On the undriven side of a knee exercise machine, this arm carries one side plate of the thigh support back from the knee pivot. 300 a year; wiped clean, within reach of hands.

Origin on the knee axis, y toward the hip, z up.

- Post socket on the outer side: flat face with three M6 threads on a 17 mm radius, at 90°, 210° and 330° from y.
- A pivot screw with a 12 mm shoulder passes through on the axis into the socket.
- The lower-leg bar turns 1 mm inside this arm's inner face, with a hub of 35 mm radius. Nothing may stand into that gap.
- Side plate, 4.76 mm thick, against the inner face from y 102 to 210. Its two M4 screws are at y 134 and 178, z 12, each 10 mm long with a 0.8 mm washer.
- Worst load: 350 N down at y 156. It comes from a sling, which leaves the side plate 40 mm inside this arm's inner face, at z 79, and pulls 30° inward of plumb.
- The outer face shows, and should stay free of plate fixings.

The hub and the plate lie in one plane, so a flat bar is enough: 7.94 mm 5052 plate, laser-cut. The bar is 46 mm deep. At the hub's edge, 121 mm from the load, it sees 350 x 121 = 42 N m, or about 15 MPa in its own plane. The sling's inward pull, 350 x tan 30° = 202 N, bends it across its thickness with 202 x 121 = 24 N m, or about 51 MPa. About the bar's middle, the sling also twists it with 350 x 44 + 202 x 67 = 29 N m, or about 33 MPa in shear. Together that is about 87 MPa; 5052-H32 yields at 160 MPa or more.

The hub has a 35 mm radius, the same as the lower-leg hub beside it. The bar's upper edge runs tangent to it; below, a 40 mm radius blends the two. The rounded tip ends at y 210, level with the plate.

The three M6 holes are countersunk from the inner face, because the neighbour turns only 1 mm away. The axis hole is reamed to 12 mm for the shoulder. The M4 threads are blind, 6.1 mm deep, so the outer face stays closed; the screws reach 4.4 mm into them. Their core holes, 7.2 mm deep, are milled flat at the bottom: an ordinary drill's point would reach 1 mm further, and break through the 0.7 mm that is left.

After milling it is tumbled, which takes the sharpness off its edges, and powder-coated with the axis hole and the M4 threads plugged.

The model, in CadQuery:

```python
"""Thigh bar, laid flat: from the knee axis, x runs toward the hip (the brief's y), y up (its z) and z outward. Its inner face lies on z = 0."""

import math
import cadquery as cq

PITCH = {2: 0.4, 3: 0.5, 4: 0.7, 5: 0.8, 6: 1, 8: 1.25, 10: 1.5}  # ISO metric coarse
CLEAR = {2: 2.4, 3: 3.4, 4: 4.5, 5: 5.5, 6: 6.6, 8: 9}  # ISO 273 medium
BAR_T = 7.94


def polar(radius, angle, about=(0, 0)):
    return about[0] + radius * math.cos(math.radians(angle)), about[1] + radius * math.sin(math.radians(angle))


HUB_R, BAR_W, BAR_BLEND = 35, 46, 40
BAR_MID, BAR_BACK = HUB_R - BAR_W / 2, BAR_W - HUB_R  # the bar's upper edge is tangent to its hub
THIGH_L = 187
THIGH_BAR_SCREWS = [polar(17, a) for a in (90, 210, 330)]
PIVOT_D = 12
THIGH_PLATE = (102, 210, -10, 53, 12)  # front, rear, foot, bend, corner
THIGH_MID = (THIGH_PLATE[0] + THIGH_PLATE[1]) / 2
THIGH_PLATE_SCREWS = [(THIGH_MID + s * 22, BAR_MID) for s in (-1, 1)]
THIGH_TAP = 6.1
THIGH_DRILL = 7.2


def bore(work, places, diameter, depth):
    return work.pushPoints(places).circle(diameter / 2).cutBlind(depth)


def tapped(work, places, size, depth, drilled=None):
    """A blind thread, with its core hole drilled to the depth given, or else two pitches deeper than the thread."""
    work = bore(work, places, size, depth)
    return bore(work, places, size - PITCH[size], drilled or depth + 2 * PITCH[size])


def countersink(work, places, size):
    """The seat of an ISO 10642 head."""
    seat = cq.Solid.makeCone(1.12 * size, size / 2, 0.62 * size)
    return work.pushPoints(places).cutEach(lambda loc: seat.moved(loc))


def bar_outline(length):
    """A hub and a bar along +x whose upper edge is tangent to it."""
    blend = (math.sqrt((HUB_R + BAR_BLEND) ** 2 - (BAR_BACK + BAR_BLEND) ** 2), -BAR_BACK - BAR_BLEND)
    angle = math.degrees(math.atan2(blend[1], blend[0]))
    return (
        cq.Workplane("XY")
        .moveTo(0, HUB_R)
        .threePointArc((-HUB_R, 0), polar(HUB_R, angle))
        .threePointArc(polar(BAR_BLEND, (angle + 180 + 90) / 2, blend), (blend[0], -BAR_BACK))
        .lineTo(length, -BAR_BACK)
        .threePointArc((length + BAR_W / 2, BAR_MID), (length, HUB_R))
        .close()
    )


bar = bar_outline(THIGH_L).extrude(BAR_T)
bar = bore(bar, [(0, 0)], PIVOT_D, BAR_T)
bar = bore(bar, THIGH_BAR_SCREWS, CLEAR[6], BAR_T)
bar = countersink(bar, THIGH_BAR_SCREWS, 6)
bar = tapped(bar, THIGH_PLATE_SCREWS, 4, THIGH_TAP, THIGH_DRILL)

result = bar
```
